- Links a crank to one wing of a small flapping toy.
- Datum: the crank-end axis. The wing-end axis is parallel, 14.5 mm away.
- Crank end: a moulded journal of glass-filled nylon, 3.4 mm, turning at 15 rev/s.
- Wing end: a steel journal, 1.8 mm, rocking through about 60°.
- Both ends sit in gaps 1.2 mm wide between flat faces, and must run free there.
- Load: 8 N, push and pull, reversing with every beat.
- Greased once at assembly, never again.
- 50,000 a year.

With a 1.2 mm gap at both ends, the rod can be a flat bar 1 mm thick with 0.1 mm free on each side. Acetal suits it: it slides well on both steel and glass-filled nylon, and resists fatigue.

Pushing is the harder case. A shank 1.8 mm wide and 1 mm thick buckles sideways at about π² × 2800 × 0.15 / 14.5² = 20 N, two and a half times the load. In tension the shank sees only 4.4 MPa.

The eyes have 0.8 mm of wall, so their two sides share 8 N at 5 MPa. The bore on steel has 0.05 mm of play. The one on the moulded journal has 0.1 mm, since both parts there vary with the mould. Fillets of 0.8 mm run from shank to eyes, because the load reverses twice in every beat. Being flat with two through holes, the rod falls out of a simple two-part mould.

The model, in CadQuery:

```python
"""Right connecting rod."""

import cadquery as cq

RUN = 0.05
MOULDED_RUN = 0.1
ROD_JOURNAL = 1.8
ROD_LENGTH = 14.5
ROD_THICK = 1
JOURNAL_D = 3.4
EYE_WALL = 0.8
SHANK = 1.8
bore = JOURNAL_D + MOULDED_RUN

eyes = ((0, bore), (ROD_LENGTH, ROD_JOURNAL + RUN))
p = cq.Workplane("XY").box(ROD_LENGTH, SHANK, ROD_THICK, centered=(False, True, True))
for x, d in eyes:
    p = p.union(
        cq.Workplane("XY")
        .center(x, 0)
        .circle(d / 2 + EYE_WALL)
        .extrude(ROD_THICK / 2, both=True)
    )
p = (
    p.edges("|Z")
    .filter(lambda e: abs(abs(e.Center().y) - SHANK / 2) < 0.01)
    .fillet(EYE_WALL)
)
for x, d in eyes:
    p = p.faces(">Z").workplane(origin=(x, 0, 0)).hole(d)

result = p
```
